Two nuts on a piston rod's M10 x 1 thread clamp a steel yoke between them, so that the rod drives it both ways. We need 8,000 a year, and the same nut must serve on both sides.

Take the yoke's inner face as datum. The front nut sits in a round recess, 25 mm wide, whose floor is 8 mm ahead of the datum; the rod's tip is at 13 mm, and the nut must not pass it. Behind the datum, a fixed cap comes within 6.5 mm when the slide is retracted, inside a 34 mm opening. The yoke's hole is 10.5 mm with broken edges.

The joint must not slip or open under end blows of up to 2.6 kN. A socket has to fit over the front nut. Halls can be damp.

The rod's tip leaves 5 mm of height in front, and the cap 6.5 mm behind. A nut 4 mm high suits both and stays 2.5 mm clear of the cap.

At 17 mm across flats it bears well outside the 10.5 mm hole, and its socket still fits the 25 mm recess. Tightened to 12 N m, it clamps with about 12/(0.2 × 0.010) = 6 kN, more than twice the blow. The 0.5 mm chamfers leave 3 mm of thread, so the shear stress in the nut's thread is about 6,000/(π × 10 × 3 × 0.88) = 72 MPa, well within the steel. With so few turns engaged, thread lock secures it.

It is drilled, tapped and parted from 17 mm hexagon bar in free-cutting steel, faced on the second side and zinc plated. Both ends have the same bevel and chamfer, so it fits either way round.

The model, in build123d:

```python
"""Lock nut: z runs forward from its own rear face, 4 mm behind the yoke's inner face for the rear nut and 8 mm ahead of it for the front nut."""

import math
from build123d import *

EDGE = 0.3  # broken edges and lead-ins
M10_FINE = (10, 1, 9)
MOUTH = 0.5  # chamfer at the mouth of a tapped hole
LOCK_NUT_AF = 17
LOCK_NUT_H = 4


def section(*points):
    """Half section of a round shape about z, from (diameter, z) points."""
    with BuildSketch(Plane.XZ) as half:
        with BuildLine():
            Polyline(*[(d / 2, z) for d, z in points], close=True)
        make_face()
    return half.sketch


def cutter(*points):
    """A round hole into -z, from (diameter, depth) points."""
    outline = [(0, 0), *[(d, -depth) for d, depth in points]]
    last_d, floor = outline[-1]
    if last_d:
        outline.append((0, floor))
    with BuildPart() as hole:
        revolve(section(*outline), Axis.Z)
    return hole.part


def tapped_through(thread, length):
    d = thread[0]
    return cutter((d + 2 * MOUTH, 0), (d, MOUTH), (d, length - MOUTH), (d + 2 * MOUTH, length))


def nut_bevel(flats):
    """The 30 degree cone that takes the corners off a hexagon: small diameter, large diameter and depth."""
    face, outside = flats - EDGE, flats / math.cos(math.radians(30)) + EDGE
    return face, outside, (outside - face) / 2 * math.tan(math.radians(30))


thread = M10_FINE
flats = LOCK_NUT_AF
height = LOCK_NUT_H

face, outside, bevel = nut_bevel(flats)
with BuildPart() as nut:
    with BuildSketch():
        RegularPolygon(flats / 2, 6, major_radius=False)
    extrude(amount=height)
    revolve(section((0, 0), (face, 0), (outside, bevel), (outside, height - bevel), (face, height), (0, height)), Axis.Z, mode=Mode.INTERSECT)
    with Locations((0, 0, height)):
        add(tapped_through(thread, height), mode=Mode.SUBTRACT)

result = nut.part
```
